We need 300 pinions a year for the base drive of a small robot arm. Each sits on a gearbox shaft 12 mm in diameter, against a 16 mm shoulder that serves as datum; the shaft ends 9.5 mm from it, carries a 4 × 4 × 8 mm parallel key whose top is 7.5 mm from the axis, and has an M5 end thread with a hardened washer 15 mm across. The pinion drives a 126-tooth gear, module 0.8, whose teeth lie 0.5 to 9.5 mm from the shoulder at about 62.4 mm centres, at 4.2:1, with up to 10.5 N m in both directions, in grease, and it must run true because the mesh is set almost without play.

A ratio of 4.2 gives 30 teeth and a 24 mm pitch diameter.

The tooth force is 10.5 / 0.012 = 875 N. On the 9 mm of shared face that means about 340 MPa at the root (Lewis factor 0.36), so I use 42CrMo4 bought quenched and tempered. The bore is finished first and the teeth are hobbed from it, which keeps them concentric and free of hardening distortion.

The pinion is 10 mm wide. That covers the gear with 0.5 mm to spare at each side. It also stands 0.5 mm past the shaft's end, so the washer clamps the pinion and not the shaft. With a class 10.9 screw at about 9 kN, a friction of 0.12 and a mean radius of 7.25 mm, the shoulder's face then holds about 7.8 N m, which is short of the 10.5 N m. So the pinion must also be fitted with retaining compound in its bore: on some 300 mm² even 10 MPa holds 18 N m. That carries the reversals, and the key's play stays out of the drive.

The 4 mm keyway reaches 7.8 mm from the axis, 0.3 mm over the key. With a root radius of 11 mm, about 3 mm of steel remains above it. A chamfer at one end of the bore leads it onto the shaft.

CAD program (CadQuery, mm):

```python
"""Pinion."""

import math
import cadquery as cq


def reach(point, length, angle):
    """The point that lies a length away from another, at an angle."""
    return point[0] + length * math.cos(math.radians(angle)), point[1] + length * math.sin(math.radians(angle))


LEAD_IN = 0.5  # chamfer on seats, spigots and shaft ends
MODULE = 0.8
PINION_TEETH = 30
BACKLASH = 0.025
GEAR_W = 9
PINION_W = GEAR_W + 1
PINION_BORE = 12
KEY_W = 4
KEYWAY_TO = 7.8


def turned(section):
    """A body of revolution about z, from its half section as (diameter, z)."""
    return (
        cq.Workplane("XZ")
        .polyline([(d / 2, z) for d, z in section])
        .close()
        .revolve(360, (0, 0), (0, 1))
    )


def involute_wheel(teeth, module=MODULE, backlash=BACKLASH):
    """The outline of a spur gear with a tooth on +x."""
    pitch, pressure = module * teeth / 2, math.radians(20)
    base, root, tip = pitch * math.cos(pressure), pitch - 1.25 * module, pitch + module
    flank = (root, pitch + 0.4 * module, tip)  # each flank is one arc, which meets the involute at the outer two radii; the root lies inside the base circle

    def half_tooth(r):
        angle = math.acos(min(base / r, 1))
        thickness = math.pi * module / 2 - backlash
        return math.degrees(thickness / 2 / pitch + math.tan(pressure) - pressure - math.tan(angle) + angle)

    wheel = cq.Workplane("XY")
    for k in range(teeth):
        middle = 360 * k / teeth
        rise = [reach((0, 0), r, middle - half_tooth(r)) for r in flank]
        fall = [reach((0, 0), r, middle + half_tooth(r)) for r in flank[::-1]]
        wheel = wheel.lineTo(*rise[0]) if k else wheel.moveTo(*rise[0])
        wheel = wheel.threePointArc(*rise[1:]).lineTo(*fall[0]).threePointArc(*fall[1:])
    return wheel.close()


# an H7 bore with its lead-in
seat = turned([
    (0, 0),
    (PINION_BORE + 2 * LEAD_IN, 0),
    (PINION_BORE, LEAD_IN),
    (PINION_BORE, PINION_W),
    (0, PINION_W),
])
keyway = cq.Workplane("XY").box(KEYWAY_TO, KEY_W, PINION_W, centered=(False, True, False))

result = involute_wheel(PINION_TEETH).extrude(PINION_W).cut(seat).cut(keyway)
```
